The electronics of a tug's front bay are to be wired on the bench and dropped in as one, on a carrier needed 200 times a year. From its centre, x along the tug, the bay leaves room from x = −89 to 80 and y = ±196, and the bay floor has M5 threads at (±62, ±95) with 10 mm spacers. It carries a controller board of 100 by 150 mm with M3 fixings at x = ±45, y = −146, −76 and −6, a 0.26 kg converter with M4 screws at (±45, 45) and a 0.16 kg radio with M4 screws at (±45, 122), in dry indoor air.

The units weigh about half a kilogram together, so a flat 2 mm sheet is enough. It is galvanised stock: laser cut, it needs neither bending nor paint.

The plate measures 144 by 316 mm. That takes the row of board, converter and radio and leaves 10 mm outside the M5 screws at x = ±62, where a key passes beside the 100 mm wide board.

Every fixing on it is pressed in: M4 clinch nuts in 5.4 mm holes for converter and radio, and six M3 standoffs in 4.2 mm holes for the board. The fitter then works from above only, and the 10 mm spacers keep nuts and screw ends off the bay floor. Four 5.5 mm holes take the screws that release the whole carrier.

The model, in build123d:

```python
"""Control plate. Its centre is at x = 650, counted from the tug's middle, and its upper face at z = 0."""

from build123d import *

PANEL_X = 650
PANEL = (144, 316)
PANEL_T = 2
PANEL_PITCH = (124, 190)
BOARD_Y = -76
BOARD_HOLES = [(x, y) for x in (-45, 45) for y in (-70, 0, 70)]
CONVERTER_Y, RADIO_Y, MODULE_PITCH = 45, 122, 90
CLEAR = {3: 3.4, 4: 4.5, 5: 5.5, 6: 6.6, 8: 9}  # ISO 273 clearance holes
CLINCH_HOLE, SMALL_CLINCH_HOLE = 5.4, 4.2  # for M4 clinch nuts and M3 clinch standoffs, which stand in for threads in sheet
DOWN = (Align.CENTER, Align.CENTER, Align.MAX)


def grid(dx, dy, x=0, y=0):
    return [(x + i * dx / 2, y + j * dy / 2) for i in (-1, 1) for j in (-1, 1)]


def along_x(pitch, x, y):
    return [(x - pitch / 2, y), (x + pitch / 2, y)]


def drilled(d, depth):
    Cylinder(d / 2, depth, align=DOWN, mode=Mode.SUBTRACT)


MODULE_SCREWS = along_x(MODULE_PITCH, PANEL_X, CONVERTER_Y) + along_x(MODULE_PITCH, PANEL_X, RADIO_Y)
BOARD_SCREWS = [(PANEL_X + x, BOARD_Y + y) for x, y in BOARD_HOLES]
nuts = MODULE_SCREWS

with BuildPart() as plate:
    with BuildSketch():
        with Locations((PANEL_X, 0)):
            RectangleRounded(*PANEL, 6)
        with Locations(*grid(*PANEL_PITCH, PANEL_X)):
            Circle(CLEAR[5] / 2, mode=Mode.SUBTRACT)
    extrude(amount=-PANEL_T)
    with Locations(*nuts):
        drilled(CLINCH_HOLE, PANEL_T)
    with Locations(*BOARD_SCREWS):
        drilled(SMALL_CLINCH_HOLE, PANEL_T)  # clinch standoffs

result = plate.part
```
